This is the lower half of the housing of a two-handed drone remote, 100,000 a year. It carries the electronics and closes against a finished top half.

Datum: the middle of the outline; heights from the table.

- Seam at 24 mm. Outline corners there (x both ways, y, radius): 75, -36, 11; 78.6, 3, 80; 76.5, 36.5, 7; 59, 36.5, 8; 50, 33.5, 8.
- The top's four bosses, 4.4 mm across with 1.7 mm holes, end 0.8 mm below the seam at (±62, -25) and (±31, 24).
- Circuit board: underside at 20 mm, 2 mm holes at (±70, -13), (±54, 22), (±39, -13), (±21, 1).
- Cell: 30 x 20 x 6 mm, flat in the middle.
- In the far wall, half in each shell: 6 mm aerial necks at x = ±42 and 10 x 6 mm keys at x = ±65, all centred on the seam. Each neck has a collar outside and, 2.8 mm further in, a flange with an O-ring of 1.5 mm cord, for friction.
- In the near wall: a USB plug's grip, 11 x 6.8 mm, at x = -34, height 22.8 mm.
- Comfortable in the hands; opened for repair.

A tray with posts suits one ABS moulding. The wall is 1.6 mm: between collar and flange this leaves 1.2 mm for the O-ring, a squeeze of 20 %, which gives the aerials their friction. The lower edge is rounded to 5.5 mm for the palms.

Four pillars rise to the seam. Each has a conical recess, 0.8 mm deep, that centres the top's boss, and a well from below, so the screw heads are sunk deep and short screws reach. Eight posts carry the board at 20 mm, with 1.35 mm pilots 9 mm deep. A low fence with 0.25 mm of play all round keeps the cell from sliding. It is only 2.9 mm high, and 12.4 mm is free between the cell and the board, so the cell must also be glued to the floor: loose, it would strike the soldered legs under the board.

The eyes and windows are cut open at the seam, so aerials and keys lie in the other half while this one is put on. The sides of the windows lean 3.5 degrees, because the mould halves shut against each other there. The walls have 1 degree of draft.

CAD program (build123d, mm):

```python
"""Remote bottom."""

import functools
import math
from build123d import *

SPIGOT = 0.8
SHUT_OFF = 3.5  # degrees at which the halves of a mould shut on each other
PILOT = 1.35
BOSS = 3.5
REMOTE_OUTLINE = [(75, -36, 11), (78.6, 3, 80), (76.5, 36.5, 7), (59, 36.5, 8), (50, 33.5, 8)]
REMOTE_H, REMOTE_SEAM, REMOTE_WALL = 42, 24, 1.6
REMOTE_BOARD_Z, REMOTE_BOARD_T = 20, 1.6
USB_X, USB_WINDOW = -34, (11.2, 7)  # takes the grip of a Micro-B plug
REMOTE_SCREWS = [(x, y) for side in (-1, 1) for x, y in ((side * 62, -25), (side * 31, 24))]
REMOTE_BOARD_SCREWS = [(x, y) for side in (-1, 1) for x, y in ((side * 70, -13), (side * 54, 22), (side * 39, -13), (side * 21, 1))]
SHOULDER_X, SHOULDER_KEY = 65, (10, 6)
AERIAL_X = 42
KNUCKLE_NECK = 6
KNUCKLE_COLLAR = 9
REMOTE_CELL = (30, 20, 6)


def lean(height, degrees=1):
    return abs(height) * math.tan(math.radians(degrees))


def polar(radius, degrees):
    return radius * math.cos(math.radians(degrees)), radius * math.sin(math.radians(degrees))


def pin(at, d, root, tip, draft=1):
    """A round boss or hole along z, d across at its tip and wider toward its root."""
    plane = Plane((*at, root), x_dir=(*polar(1, 20), 0), z_dir=(0, 0, tip - root))
    if draft:
        return Solid.make_cone(d / 2 + lean(tip - root, draft), d / 2, abs(tip - root), plane)
    return Solid.make_cylinder(d / 2, abs(tip - root), plane)


def hole(at, d, mouth, floor):
    return pin(at, d, mouth, floor, 0)


def pilot(at, d, mouth, floor, draft=0):
    """A screw's pilot hole with its lead-in; a deep one has draft, and is d across halfway down."""
    way = math.copysign(1, floor - mouth)
    return [pin(at, d - lean(floor - mouth, draft), mouth - 0.1 * way, floor, draft), pin(at, d - 0.2, mouth - 0.1 * way, mouth + 0.35 * way, 45)]


def pad(xs, ys, root, tip, r=0, draft=1):
    """A rib, pad or pocket along z: xs by ys at its tip, with corner radius r, and wider toward its root."""
    wires = []
    for z, more in ((root, lean(tip - root, draft)), (tip, 0)):
        face = Face.make_rect(abs(xs[1] - xs[0]) + 2 * more, abs(ys[1] - ys[0]) + 2 * more, Plane((sum(xs) / 2, sum(ys) / 2, z)))
        wires.append((face.fillet_2d(r + more, face.vertices()) if r else face).outer_wire())
    return Solid.make_loft(wires, ruled=True)


def rod(start, end, d):
    way = Vector(end) - Vector(start)
    return Solid.make_cylinder(d / 2, way.length, Plane(start, z_dir=way))


def prism(profile, xs):
    """A body along x from (y, z) points."""
    return Solid.extrude(Face(Wire.make_polygon([(min(xs), y, z) for y, z in profile])), (abs(xs[1] - xs[0]), 0, 0))


def span(size, middle=0):
    return middle - size / 2, middle + size / 2


def remote_outline(inset):
    with BuildSketch() as outline:
        rows = [*REMOTE_OUTLINE, *((-x, y, r) for x, y, r in REMOTE_OUTLINE[::-1])]
        Polygon(*((x, y) for x, y, _ in rows), align=None)
        for x, y, radius in rows:
            fillet(outline.vertices().sort_by_distance((x, y, 0))[0], radius)
        if inset:
            offset(amount=-inset)
    return outline.sketch.face()


@functools.cache
def remote_half(side, inset=0):
    """The remote's body above (1) or below (-1) its seam."""
    height = (REMOTE_H - REMOTE_SEAM if side > 0 else REMOTE_SEAM) - inset
    ends = [Pos(0, 0, REMOTE_SEAM + side * z) * remote_outline(inset + lean(z)).outer_wire() for z in (0, height)]
    body = Solid.make_loft(ends, ruled=True)
    return body.fillet((3 if side > 0 else 5.5) - inset, body.edges().group_by(Axis.Z)[-1 if side > 0 else 0])


def seam_window(x, wide, ys, zs):
    """A window's lower and upper part. Its sides lean away from the seam, so that the moulds shut on them at an angle"""
    deepest = max(abs(z - REMOTE_SEAM) for z in zs)
    return [pad(span(wide + 2 * lean(deepest - abs(z - REMOTE_SEAM), SHUT_OFF), x), ys, REMOTE_SEAM, z, draft=SHUT_OFF) for z in zs]


def seam_openings():
    """Eyes of the aerials with a lead-in for their rings, and windows of the shoulder keys and the charging socket, half in each shell."""
    inner = REMOTE_OUTLINE[-1][1] - REMOTE_WALL
    eyes = [rod((x, 30, REMOTE_SEAM), (x, 36, REMOTE_SEAM), KNUCKLE_NECK + 0.25) & half for x in (AERIAL_X, -AERIAL_X) for half in seam_window(x, KNUCKLE_COLLAR, (29, 35), span(KNUCKLE_COLLAR, REMOTE_SEAM))]
    lead_ins = [prism([(inner - 0.4, REMOTE_SEAM - 1.6), (inner + 0.4, REMOTE_SEAM), (inner - 0.4, REMOTE_SEAM + 1.6)], span(KNUCKLE_COLLAR + 1, side * AERIAL_X)) for side in (1, -1)]
    keys = [half for side in (1, -1) for half in seam_window(side * SHOULDER_X, SHOULDER_KEY[0] + 0.3, (33, 38), span(SHOULDER_KEY[1] + 0.4, REMOTE_SEAM))]
    return [*eyes, *lead_ins, *keys, *seam_window(USB_X, USB_WINDOW[0], (-38, -33), span(USB_WINDOW[1], REMOTE_BOARD_Z + REMOTE_BOARD_T + 1.2))]


def remote_wells():
    return [pin(at, 4.9, -1, REMOTE_SEAM - SPIGOT - REMOTE_WALL, 0.6) for at in REMOTE_SCREWS]


with BuildPart() as shell:
    add(remote_half(-1))
    add(remote_half(-1, REMOTE_WALL), mode=Mode.SUBTRACT)
    # Screw wells, posts for the board and a fence for the cell
    add([*(pin(at, 7.4, 1, REMOTE_SEAM, 0.6) for at in REMOTE_SCREWS), *(pin(at, BOSS + 0.3, 1, REMOTE_BOARD_Z, 0.6) for at in REMOTE_BOARD_SCREWS)])
    add(pad(span(REMOTE_CELL[0] + 3), span(REMOTE_CELL[1] + 3), 1, 4.5, 1.7) - pad(span(REMOTE_CELL[0] + 0.5), span(REMOTE_CELL[1] + 0.5), 5, 0, 0.5))
    add([*remote_wells(), *(cut for at in REMOTE_SCREWS for cut in (hole(at, 2.5, 18, 25), pin(at, 4.55, REMOTE_SEAM + 0.1, REMOTE_SEAM - SPIGOT, 10)))], mode=Mode.SUBTRACT)
    add([*seam_openings(), *(cut for at in REMOTE_BOARD_SCREWS for cut in pilot(at, PILOT, REMOTE_BOARD_Z, REMOTE_BOARD_Z - 9, 0.7))], mode=Mode.SUBTRACT)

result = shell.part
```
